- Pulls the moving end of a cable chain that lies in a covered trough under a rail carriage.
- Datum: the rail's centreline, and the carriage's underside at height 0.
- Carriage: two M6 screws come down through it, 44 apart along the rail, 32 to the front of the centreline.
- Trough covers: a slot 44 wide on the centreline, cover tops at −11. Behind the slot their underside is at −13, and drops to −83 from 113 back.
- Chain end: flat top at −95, from 89 to 151 back; two M6 threads 44 apart, 100 back.
- Load: 200 N along the rail, either way.
- 60 a year.

The pull starts in front of the slot, passes down through it and ends behind it, under the cover. A strip with two bends follows that path in one piece.

I use S235 sheet, 5 thick and 80 wide, laser-cut and bent with an inner radius of 5. The upright stands on the centreline, with 19.5 mm free on each side in the slot. The upper flange lies under the carriage and carries two M6 threads, so the screws go in from above, where a key can reach. The lower flange rests on the chain's end and stops 120 back, 7 mm below the low part of the cover.

The chain pulls along its middle, 120 mm to one side of the upright, and so twists it: 200 N × 120 mm = 24 N m, which gives about 37 MPa in an 80 × 5 section.

The part is tumbled, tapped and powder-coated with its threads masked.

CAD program (OpenSCAD, mm):

```openscad
/*
Tow bracket. Reaches through the slot between the decks to the chain's moving end.

Here z is measured from the floor: the carriage's underside is at z = 289. The rail's centreline is y = 0, with +y to the back, and the bracket's middle is at x = -480.
*/

$fn = 96;
eps = 0.01;

CLEAR_6 = 6.6;  // ISO 273, medium
SHEET = 2;
SEAT_STOCK = 0.5;
X_GUIDE_BLOCK_HEIGHT = 60;  // ISO 12090-1 size 45, flanged block
TUBE_H = 180;
TUBE_Z = 30;
BED_TOP = TUBE_Z + TUBE_H;
TIE_H = 60;
TIE_Z = 48;
// the chain lies on its side, and its thickest cables run outermost, at 8 diameters
X_CHAIN_W = 78;
X_CHAIN_R = 150;
X_CHAIN_Y = -30;
X_CHAIN_MOVING = -440;
CHAIN_END_T = 6;
X_CHAIN_RUNS = [X_CHAIN_Y - X_CHAIN_R, X_CHAIN_Y + X_CHAIN_R];  // front, back
TROUGH_Z = TIE_Z + TIE_H;
X_CHAIN_TOP = TROUGH_Z + SHEET + X_CHAIN_W;
X_PAD_T = 20 - SEAT_STOCK;
X_GUIDE_Z = BED_TOP + X_PAD_T;
CARRIAGE_Z = X_GUIDE_Z + X_GUIDE_BLOCK_HEIGHT - SEAT_STOCK;
TOW_X = X_CHAIN_MOVING - 40;
TOW_T = 5;
TOW_SCREWS = [for (x = [-22, 22]) [TOW_X + x, -32]];
TOW_END_SCREWS = [for (x = [-22, 22]) [TOW_X + x, 100]];

foot = X_CHAIN_TOP + CHAIN_END_T;
bend_r = TOW_T;  // inside radius of the bends

function arc(centre, r, from, to, steps = $fn / 4) =
    [for (i = [0 : steps])
        let (a = from + (to - from) * i / steps)
        centre + r * [cos(a), sin(a)]];

// The bent sheet, seen along x: y to the right, z up.
module profile() {
    front = TOW_SCREWS[0][1] - 13;
    back = X_CHAIN_RUNS[1];
    upper = [-TOW_T / 2 - bend_r, CARRIAGE_Z - TOW_T - bend_r];
    lower = [TOW_T / 2 + bend_r, foot + TOW_T + bend_r];

    polygon(concat(
        [[front, CARRIAGE_Z - TOW_T]],
        arc(upper, bend_r, 90, 0),
        arc(lower, bend_r + TOW_T, 180, 270),
        [[back, foot], [back, foot + TOW_T]],
        arc(lower, bend_r, 270, 180),
        arc(upper, bend_r + TOW_T, 0, 90),
        [[front, CARRIAGE_Z]]
    ));
}

module holes(d, spots, start, end) {
    for (p = spots)
        translate([p[0], p[1], start - eps])
            cylinder(d = d, h = end - start + 2 * eps);
}

module bracket() {
    difference() {
        translate([TOW_X - 40, 0, 0])
            rotate([90, 0, 90])
                linear_extrude(height = 80)
                    profile();
        holes(CLEAR_6, TOW_END_SCREWS, foot, foot + TOW_T);
        holes(6, TOW_SCREWS, CARRIAGE_Z - TOW_T, CARRIAGE_Z);
    }
}

bracket();
```
